A driverless lift truck needs a cross wall that closes the front of its drive bay and carries the front of the drive plate, with about 4 kN of wheel load on it. Heights are from the floor and widths from the truck's centreline: the side plates' inner faces are at 420 each way, the drive plate's underside is at 287, and 30 must stay free below. Two M12 threads break out of the drive plate right above the wall, 20 each side of centre, and a 66 mm pinion turns with its underside at 270 and its axis 102 to the right, 41.8 behind the wall's front plane; a fitter must also reach five wheel screws on an 80 mm circle centred at 115, an oil plug at 85, and the steering gears, whose teeth begin at 270, to grease them. We build 200 a year.

The wall is a flat plate, 840 x 257, laser-cut from 8 mm S355 so that it welds straight to its neighbours. A window 180 wide, from 65 to 245 high, takes in the wheel screws and the oil plug and lets a grease brush up to the gears, and its corners have a radius of 30.

Two notches open the top edge. The one in the middle is 70 wide and 10 deep, and leaves room below the M12 threads. The other is 55 wide and 25 deep, because the pinion passes only 0.8 behind the plate. It leaves 8 below the teeth and a ligament of 21 to the window's corner.

The band above the window is 32 high. If it alone bridged the 180 opening under 4 kN, it would see 4,000 x 180 / 4 / 1,365 = 132 MPa. The drive plate welded along the top lowers that. The cut edges get a 0.3 break.

The model, in build123d:

```python
"""Nose wall, drawn lying flat: x is to the truck's right, y is the height from the floor, and z runs back from the wall's front plane."""

from build123d import *

GROUND = 30  # ground clearance
EDGE_BREAK = 0.3  # on the cut edges of large pieces that a hand meets; it is brushed on by hand before coating
HALF = 430
RIM_Z = 745
SKIN = 2
PLATE = 8
INSIDE = HALF - SKIN - PLATE
DRIVE_Z = 287
NOSE_WINDOW = (-90, 90, 65, 245)  # it serves the drive wheel's screws, the gearbox's oil and the steering gears' grease
NOSE_NOTCHES = [(-35, 35, 277), (75, 130, 262)]  # clear of the steering plate's front screws, and of the pinion


def span(u0, u1, v0, v1, r=0, mode=Mode.ADD):
    with Locations(((u0 + u1) / 2, (v0 + v1) / 2)):
        if r:
            RectangleRounded(abs(u1 - u0), abs(v1 - v0), r, mode=mode)
        else:
            Rectangle(abs(u1 - u0), abs(v1 - v0), mode=mode)


def break_edges(piece, t, size):
    """Chamfers both edges of each cut through sheet of thickness t, but for round holes, which screws and devices cover. Size 0 leaves the piece as the laser cuts it."""
    through = lambda edge: edge.geom_type == GeomType.LINE and abs(edge.length - t) < 0.01
    if size:
        cuts = [face.edges() for face in piece.faces()]
        chamfer([edge for cut in cuts if sum(map(through, cut)) > 1 for edge in cut if not through(edge)], size)


edge = EDGE_BREAK

with BuildPart() as plate:
    with BuildSketch():
        span(-INSIDE, INSIDE, GROUND, DRIVE_Z)
        span(*NOSE_WINDOW, 30, Mode.SUBTRACT)
        for y0, y1, z in NOSE_NOTCHES:
            span(y0, y1, z, RIM_Z, 6, Mode.SUBTRACT)
    extrude(amount=PLATE)
    break_edges(plate, PLATE, edge)

result = plate.part
```
